- Covers the spot where an aerial's lead goes down through the top of a buoy, and keeps sun and knocks off it.
- Datum: the flat top, and the axis of the lead's hole.
- Round the hole stands a ring 19.6 across and 1.5 high, which locates the hood.
- The lead is 1.8 thick. It arrives level, 5 above the top, and turns down on the axis.
- The aerial's case begins 13 from the axis, on the side the lead comes from.
- The hole has its own watertight gland, so the hood need not seal. It must come off for service.
- Outdoors for years, -10 to 50 °C.
- 80 a year.

Nothing here carries load, but it lives in the sun, so I print it in white ASA. It stands on its rim and needs no support: the hollow closes upward as a cone, and the lead's way has a gabled roof.

The aerial's case limits the radius to 13, so the hood has 12.5. A wall of 2.5 leaves a bore of 20, which slips over the locating ring with 0.2 all round. At 20 high, it leaves the lead room to turn down inside.

The lead's way is 4 wide and 8 high at its peak, so a lead at height 5 passes freely. Outside, a rounded shoulder runs up to a small flat tip. Soft sealant holds the hood, and it can be pulled off again.

CAD program (CadQuery, mm):

```python
"""Cable hood."""

import cadquery as cq

HOOD_R = 12.5
HOOD_H = 20
HOOD_TIP_R = 3
HOOD_WALL = 2.5

section = (
    cq.Sketch()
    .polygon([
        (HOOD_R, 0),
        (HOOD_R, 6),
        (HOOD_TIP_R, HOOD_H),
        (0, HOOD_H),
        (0, HOOD_H - 4),
        (HOOD_R - HOOD_WALL, 5),
        (HOOD_R - HOOD_WALL, 0),
        (HOOD_R, 0),
    ])
    .vertices(cq.selectors.NearestToPointSelector((HOOD_R, 6, 0)))
    .fillet(8)
)
hood = cq.Workplane("XZ").placeSketch(section).revolve(360, (0, 0, 0), (0, 1, 0))

# way for the aerial's lead
lead_way = (
    cq.Workplane("YZ")
    .polyline([(-2, 0), (2, 0), (2, 6), (0, 8), (-2, 6)])
    .close()
    .extrude(HOOD_R + 1)
)
hood = hood.cut(lead_way)

result = hood
```
